Below a robot's turning camera neck a slip ring has to hang still on the neck's axis. Take that axis and the housing's lower face as datum, z up. The face ends at radius 56 and has two M4 threads at x ±10, y 48. A gear of 27 mm radius turns on the axis under it, and the shaft ends at z −54.

The slip ring has a 22 mm body and a 44 mm flange with two screw holes for M3 at x ±17.5. The flange's upper face belongs at z −64, with the rotor pointing up to the shaft; the ring must come out downwards for service. It weighs 40 g, and a soft sleeve drives it, so a few tenths of error do no harm. Dry inside, 60 a year.

With 40 g to hold and a soft sleeve to take up errors, folded sheet is accurate enough. I use 2 mm galvanised steel, 46 wide, a little more than the 44 mm flange; it needs no paint indoors.

Two bends make a Z. The upper tab lies against the housing's face, out to y 55, with two 4.5 mm holes. The upright's inner face is 33 mm from the axis, 6 mm clear of the gear. The lower shelf reaches under the axis, its underside at z −64, so the flange seats there directly.

A 22.5 mm hole in the shelf clears the ring's 22 mm body. Clinched M3 nuts sit on top of the shelf, where no spanner reaches once the shaft is in place, so the ring unscrews from below.

The model, in CadQuery:

```python
"""Slip ring hanger.

x and y run from the neck's axis, but z from the robot's floor: the housing's lower face, the brief's z 0, is at 620 here.
"""

import cadquery as cq

CLEAR = {3: 3.4, 4: 4.5, 5: 5.5, 6: 6.6, 8: 9}
CLINCH = {3: (4.2, 6.3, 1.5), 4: (5.4, 7.9, 2), 5: (6.4, 8.7, 2), 6: (8.7, 11, 4)}  # self-clinching nuts: hole, body, height

PAN_BEARINGS_AT = (650, 620)
PAN_FOOT = PAN_BEARINGS_AT[1]
HANGER_T, HANGER_HALF, HANGER_Z = 2, 23, 556
HANGER_SPOTS, SLIP_SPOTS = [(10, 48), (-10, 48)], [(17.5, 0), (-17.5, 0)]
FRONT, BACK = -18, 55
WEB = 33  # the web's front face
INNER = 2  # bend radii
OUTER = INNER + HANGER_T

# The bent sheet's section in (y, z)
hanger = (
    cq.Workplane("YZ")
    .moveTo(BACK, PAN_FOOT)
    .lineTo(WEB + OUTER, PAN_FOOT)
    .tangentArcPoint((WEB, PAN_FOOT - OUTER), relative=False)
    .lineTo(WEB, HANGER_Z + OUTER)
    .tangentArcPoint((WEB - INNER, HANGER_Z + HANGER_T), relative=False)
    .lineTo(FRONT, HANGER_Z + HANGER_T)
    .lineTo(FRONT, HANGER_Z)
    .lineTo(WEB - INNER, HANGER_Z)
    .tangentArcPoint((WEB + HANGER_T, HANGER_Z + OUTER), relative=False)
    .lineTo(WEB + HANGER_T, PAN_FOOT - OUTER)
    .tangentArcPoint((WEB + OUTER, PAN_FOOT - HANGER_T), relative=False)
    .lineTo(BACK, PAN_FOOT - HANGER_T)
    .close()
    .extrude(HANGER_HALF, both=True)
)

# Screw holes in the upper flange
hanger = (
    hanger.copyWorkplane(cq.Workplane("XY", origin=(0, 0, PAN_FOOT)))
    .pushPoints(HANGER_SPOTS)
    .circle(CLEAR[4] / 2)
    .cutBlind(-HANGER_T)
)

# Clinch nuts and the slip ring's opening in the lower flange
hanger = (
    hanger.copyWorkplane(cq.Workplane("XY", origin=(0, 0, HANGER_Z)))
    .pushPoints(SLIP_SPOTS)
    .circle(CLINCH[3][0] / 2)
    .cutBlind(HANGER_T)
    .copyWorkplane(cq.Workplane("XY", origin=(0, 0, HANGER_Z)))
    .pushPoints([(0, 0)])
    .circle(22.5 / 2)
    .cutBlind(HANGER_T)
)

result = hanger
```
